- Housing of a robot vacuum's main roller; it floats up over carpet and passes dirt rearward.
- Datum: roller axis, 20.2 mm above the floor; x forward, y left of the robot's middle, z up.
- Roller: radius 20.8, y −77 to 88; removed downward.
- Hinge axis at x 65, z 5.8: saddles for 5 mm journals at y −36 to −38 and 60 to 62.
- Roof at z 29.8; lift limited to 4.5 degrees.
- Lowered, it lies on two rests: x 30 to 32, top at z −4.2, 8 wide at y −34.2 and 58.2.
- Drive on the face y −80: 18.6 spigot on the axis, 2.2 screws at (x, z) −25, 1.8 and 30, −4.4.
- Far bearing: 10.8 square cap, y 89.5 to 98.
- Bellows to a 66 x 20 oval at x −32, y 2, z 10.8.
- Guard from below: front hooks 10 wide at y −58 and 75, rear clips at y ±49.
- Jam: 0.2 N m.
- 60,000 yearly.

A half-round chamber of radius 21.5 leaves 0.7 mm round the bristles, so little air slips past the roller. Its 2 mm ABS wall is ample: a jam of 0.2 N m pulls with only 10 N at the bristles.

Two arms, 2.8 mm thick, reach to the hinge and end in moulded 5 mm journals. Short ribs on top meet the roof after 65 × sin 4.5° = 5.1 mm of lift and set the limit.

The outlet is an oval tube, 62 x 16 mm inside. A bead near its end holds the bellows without a clamp.

The drive's face has an 18.8 mm bore for the spigot, which centres it on the roller, and two screw bosses. At the other end a slot, open downward, takes the square bearing cap, so the roller slides 4 mm off its drive and drops out once the guard is off. The guard hooks onto two bars in front and clips into slots in two rear ledges.

Injection moulding gives all this in one piece, with slides for the throat and the drive's face.

The model, in CadQuery:

```python
"""Deck. The origin is on the floor under the robot's middle: the roller axis, the brief's datum, lies at x -22, z 20.2."""

from math import radians, sin, tan
import cadquery as cq

WALL = 2
DRAFT = 0.6
SMALL = dict(boss=4.8, pilot=1.75, clear=2.4, depth=7)  # for tapping screws of 2.2
COVE = WALL / 2
SHUT_OFF = 3
ROLLER = (-22, 20.2)
CHAMBER_R, DECK_ENDS, DECK_PIVOT, DECK_ARMS, FLOAT = 21.5, (-80, 96.5), (43, 26), (-34.2, 58.2), 4.5
WELL_TOP = 52
DRIVE_SCREWS = [(-47, 22), (8, 15.8)]
GUARD_LINE = [(2, 9.5), (-8, 4), (-40, 4), (-52, 7), (-69.5, 7)]
GUARD_T = 1.6
LATCH_Y = 49
HOOKS, HOOK_BAR = (-58, 75), (2.3, 4.3, 12.9, 15.9)  # the guard's front hooks, and the bars that they hang on
THROAT, THROAT_AT, THROAT_END, THROAT_ROOT = (66, 20), (2, 31), -54, -46.2
CUFF_BEAD = THROAT_END + 2.4
SIDES = (1, -1)  # left, right


def block(x0, x1, y0, y1, z0, z1, draft=0):
    """An upright block that narrows from z0 to z1 by the draft."""
    return (
        cq.Workplane("XY", origin=((x0 + x1) / 2, (y0 + y1) / 2, z0))
        .rect(x1 - x0, y1 - y0)
        .extrude(z1 - z0, taper=draft)
    )


def under_guard(rise):
    """All that lies under the guard's face, raised by so much."""
    line = [(x, z + rise) for x, z in GUARD_LINE]
    return (
        cq.Workplane("XZ")
        .polyline([(20, line[0][1]), *line, (-90, line[-1][1]), (-90, -30), (20, -30)])
        .close()
        .extrude(130, both=True)
    )


def chamber(grow=0):
    """The roller's room: a half round on two skirts."""
    (x, z), r = ROLLER, CHAMBER_R + grow
    arch = (
        cq.Workplane("XZ", origin=(0, DECK_ENDS[0], 0))
        .moveTo(x - r - 0.25, 0)
        .lineTo(x - r, z)
        .threePointArc((x, z + r), (x + r, z))
        .lineTo(x + r + 0.25, 0)
        .close()
        .extrude(DECK_ENDS[0] - 110)
    )
    y0 = DECK_ENDS[0] + WALL - grow - (grow == WALL)
    y1 = DECK_ENDS[1] - WALL + grow + 0.4
    lean = 50 * tan(radians(DRAFT))
    ends = (
        cq.Workplane("YZ", origin=(-80, 0, 0))
        .polyline([(y0, 0), (y1, 0), (y1 - lean, 50), (y0 + lean, 50)])
        .close()
        .extrude(120)
    )
    return arch.intersect(ends)


def throat(x, inset=0):
    return (
        cq.Workplane("YZ", origin=(x, 0, 0))
        .center(*THROAT_AT)
        .slot2D(THROAT[0] - 2 * inset, THROAT[1] - 2 * inset)
    )


def cuff_bead():
    return (
        throat(CUFF_BEAD - 1.4, 0.5)
        .workplane(offset=1.4)
        .slot2D(THROAT[0] + 1, THROAT[1] + 1)
        .workplane(offset=0.7)
        .slot2D(THROAT[0] - 1, THROAT[1] - 1)
        .loft(ruled=True)
    )


def under_throat():
    """The filling under the throat, which widens from its top to its mouth."""
    (y, top), half = THROAT_AT, THROAT[0] / 2 + 0.2
    foot = half + top * tan(radians(SHUT_OFF))
    side_view = (
        cq.Workplane("XZ")
        .polyline([(THROAT_ROOT + 0.35, 0), (ROLLER[0], 0), (ROLLER[0], top), (THROAT_ROOT, top)])
        .close()
        .extrude(90, both=True)
    )
    return (
        cq.Workplane("YZ", origin=(THROAT_END - 6, 0, 0))
        .polyline([(y - foot, 0), (y + foot, 0), (y + half, top), (y - half, top)])
        .close()
        .extrude(50)
        .intersect(side_view)
    )


def deck_arm():
    """An arm from the chamber to its pivot, seen from the side: its lower edge first."""
    x, z = DECK_PIVOT
    return (
        cq.Workplane("XZ")
        .polyline([(-12, 16), (12, 16), (x + 4, z - 4), (x + 4, z + 4), (-12, 37)])
        .close()
        .extrude(90, both=True)
        .edges("|Y")
        .edges(">X")
        .fillet(3)
    )


(x, z), pivot_x, end = ROLLER, DECK_PIVOT[0], DECK_ENDS[0]
ledge = GUARD_LINE[-1][1] + GUARD_T
bar_back, bar_front, bar_low, bar_high = HOOK_BAR

deck = (
    chamber(WALL)
    .union(throat(x - 8).extrude(THROAT_END - (x - 8), taper=DRAFT))
    .union(cuff_bead())
    .union(under_throat())
)

side_view = deck_arm()
stop_top = WELL_TOP - WALL - (pivot_x - x) * sin(radians(FLOAT)) - 0.05
for y, way in zip(DECK_ARMS, (-1, 1)):
    deck = deck.union(block(-12, pivot_x + 5, y - 1.4, y + 1.4, 15, 40, DRAFT).intersect(side_view))
    deck = deck.union(cq.Workplane("XZ", origin=(0, y, 0)).center(*DECK_PIVOT).circle(5 / 2).extrude(-way * 4))
    deck = deck.union(block(x - 1, x + 1, y - 4, y + 4, z + CHAMBER_R + 1, stop_top))

for screw_x, screw_z in DRIVE_SCREWS:
    deck = deck.union(
        cq.Workplane("XZ", origin=(0, end, 0))
        .center(x + (screw_x - x) * 0.85, screw_z)
        .slot2D(abs(screw_x - x) * 0.3 + 5.2, 5.2)
        .extrude(-8)
    )

for side in SIDES:
    y = side * LATCH_Y
    deck = deck.union(block(GUARD_LINE[-1][0], x - CHAMBER_R - 1, y - 12, y + 12, ledge, ledge + WALL))

for y in HOOKS:
    deck = deck.union(block(x + CHAMBER_R + 1, bar_front, y - 7.5, y + 7.5, bar_low, bar_high))

deck = deck.cut(chamber().edges("%ELLIPSE").fillet(COVE)).cut(under_guard(GUARD_T))

for y in HOOKS:
    deck = deck.cut(
        block(x + CHAMBER_R - 1, bar_back + 0.1, y - 5.5, y + 5.5, GUARD_LINE[1][1], bar_high + 2.7, DRAFT)
    )

deck = deck.cut(throat(THROAT_END, WALL).extrude(x - THROAT_END, taper=DRAFT))

for side in SIDES:
    y = side * LATCH_Y
    deck = deck.cut(block(-64.15, -55.95, y - 5.3, y + 5.3, ledge, ledge + WALL))

deck = (
    deck.copyWorkplane(cq.Workplane("XZ", origin=(0, end, 0)))
    .pushPoints([ROLLER])
    .hole(18.8, 3)
    .copyWorkplane(cq.Workplane("XZ", origin=(0, end, 0)))
    .pushPoints(DRIVE_SCREWS)
    .cskHole(SMALL["pilot"], SMALL["pilot"] + 2 * 0.3, 90, depth=7)
)

deck = deck.cut(block(x - 5.7, x + 5.7, DECK_ENDS[1] - 4, DECK_ENDS[1] + 2, 0, z + 5.4, 0.5))

result = deck
```
